A small drone carries its battery on a tray below the body. Posts at the corners of a 104 mm square hold the tray at its distance.

- Body plate and tray are each 2 mm thick, with a 3.2 mm hole on the post's axis. The gap between their facing surfaces is 90 mm.
- M3 x 8 button-head screws come through both plates, one into each end of the post.
- The load on the tray pulls with 42 N in all. Assume that one post may carry the whole of it.
- Strap slots and the tray's cut corner leave a radius of 6 mm round the axis.
- Outdoor use in dry weather; every gram counts.
- 480 a year.

The post is a plain spacer with a thread in each end, so I turn it from 6061 bar. It is 90 mm long, to fill the gap, and 5 mm across, which leaves 1 mm of wall round an M3 thread. At that section even the whole load gives only 42 / 12.6 = 3.3 MPa. Steel would weigh nearly three times as much for no use.

An 8 mm screw through a 2 mm plate reaches 6 mm into the post. I thread 7.5 mm deep and drill to 10 mm, so the screw clamps the plate before it runs out of thread, and the tap has room for chips. The 68 mm between the drillings stays solid, which saves drilling deep into a thin bar. Both ends are alike, so the post can't go in the wrong way round. A 0.3 mm chamfer takes off the burr at the faces that seat on the plates.

CAD program (CadQuery, mm):

```python
"""Tray post."""

import math
import cadquery as cq

PITCH = {2.5: 0.45, 3: 0.5}
DRILL_POINT = 118
POST_D = 5
TRAY_POST = 90
POST_THREAD, POST_DRILL, POST_CHAMFER = 7.5, 10, 0.3


def half_section(*points):
    """Radius and height of a round piece about Z."""
    return cq.Workplane("XZ").polyline(points).close()


def point_length(d):
    return d / 2 / math.tan(math.radians(DRILL_POINT / 2))


def tapped_hole(d, thread, drilled):
    """A blind tapped hole, down from z = 0."""
    core = d - PITCH[d]
    return half_section(
        (0, 0),
        (d / 2, 0),
        (d / 2, -thread),
        (core / 2, -thread),
        (core / 2, -drilled),
        (0, -drilled - point_length(core)),
    ).revolve(360, (0, 0, 0), (0, 1, 0))


length = TRAY_POST
hole = tapped_hole(3, POST_THREAD, POST_DRILL)

result = (
    cq.Workplane("XY")
    .circle(POST_D / 2)
    .extrude(length)
    .edges("%CIRCLE")
    .chamfer(POST_CHAMFER)
    .cut(hole.translate((0, 0, length)))
    .cut(hole.rotate((0, 0, 0), (1, 0, 0), 180))
)
```
